- Front bar of a radio-controlled tracked mower, 930 mm wide over its tracks. It meets posts and ties the two frame rails together.
- Datum: the machine's middle, and the plane of the rails' closed front faces.
- Rails: faces 40 mm wide and 60 mm high, centred 290 mm left and right, with their tops 305 mm above ground.
- Tracks: 130 mm wide, centred at 400 mm left and right. Their noses reach 3 mm ahead of the datum plane, or 18 mm with the tensioners fully forward, and at the front their top is 250 mm above ground.
- A hood pegs into 10 mm holes at rail-top height, 290 mm left and right and 20 mm ahead of the plane.
- Load: 3 kN, the tracks' peak push, against a post at mid-span.
- Rain and wet grass; 300 a year.

A post at mid-span bends the bar between the rails: 3,000 N × 580 mm / 4 = 435 N m. S235 tube of 40 × 30 × 2.5, laid with its 40 mm side fore and aft, takes this at about 135 MPa.

Lying against the rails' faces, it stands 37 mm ahead of the track noses, and still 22 mm with the tensioners fully forward. With its top level with the rails, its underside is at 275 mm, 25 mm above the tracks' top there. So the ends can sweep back over the tracks. Each end bends 48 degrees on an 80 mm centreline radius and runs on straight for 38 mm, reaching 410 mm from the middle. Seen from the front, that overlaps 75 mm of each track's width and leaves the outer 55 mm bare. Past 388 mm from the middle, or 373 mm with the tensioners fully forward, the bar's face also falls behind the track noses. So the end leads a glancing post outward onto the track, not clear of the machine, and the operator has to back off and steer round it.

One tube with two equal bends needs no joint in the loaded span. It is drilled after bending: two 10 mm hood holes in the top wall, and a 6 mm drain underneath at the middle.

The model, in CadQuery:

```python
"""Bumper. x to the right, y to the rear, z up; the origin is on the tube's centreline at the machine's middle,
20 mm ahead of the rails' front faces and 15 mm below their tops."""

from math import cos, radians, sin
import cadquery as cq

SIDES = (-1, 1)  # left, right
Z = cq.Vector(0, 0, 1)
DRAIN_D = 6
RAIL_X = 290
RAIL_W = 40
TUBE_WALL = 2.5
TUBE_R = 5
RAIL_OUT = RAIL_X + RAIL_W / 2
HOOD_HOLE_D = 10
BUMPER_W, BUMPER_H, BUMPER_R, BUMPER_SWEEP, BUMPER_TIP = 40, 30, 80, 48, 38


def holes(d, points, z, depth=30):
    """Through holes in a wall that lies at the height z."""
    return cq.Workplane("XY", origin=(0, 0, z)).pushPoints(points).circle(d / 2).extrude(depth, both=True)


def box_tube(w, h, plane, path):
    outer = cq.Sketch().rect(w, h).vertices().fillet(TUBE_R).reset()
    inner = cq.Sketch().rect(w - 2 * TUBE_WALL, h - 2 * TUBE_WALL).vertices().fillet(TUBE_R - TUBE_WALL).reset()
    bore = cq.Workplane(plane).placeSketch(inner).sweep(path)
    return cq.Workplane(plane).placeSketch(outer).sweep(path).cut(bore)


def bumper_end(side):
    """Where the bumper's swept end lies, and its heading."""
    way = cq.Vector(side * cos(radians(BUMPER_SWEEP)), sin(radians(BUMPER_SWEEP)), 0)
    bend_end = cq.Vector(side * (RAIL_OUT + BUMPER_R * sin(radians(BUMPER_SWEEP))), BUMPER_R * (1 - cos(radians(BUMPER_SWEEP))), 0)
    return bend_end + way * BUMPER_TIP, way


(left, left_way), (right, right_way) = bumper_end(-1), bumper_end(1)
left_bend = left - left_way * BUMPER_TIP
right_bend = right - right_way * BUMPER_TIP

path = (
    cq.Workplane("XY")
    .moveTo(left.x, left.y)
    .lineTo(left_bend.x, left_bend.y)
    .tangentArcPoint((-RAIL_OUT, 0), relative=False)
    .lineTo(RAIL_OUT, 0)
    .tangentArcPoint((right_bend.x, right_bend.y), relative=False)
    .lineTo(right.x, right.y)
    .wire()
)

result = (
    box_tube(BUMPER_H, BUMPER_W, cq.Plane(left, Z, left_way * -1), path)
    .cut(holes(HOOD_HOLE_D, [(side * RAIL_X, 0) for side in SIDES], BUMPER_H / 2, 2 * TUBE_WALL))
    .cut(holes(DRAIN_D, [(0, 0)], -BUMPER_H / 2, 2 * TUBE_WALL))  # drain
)
```
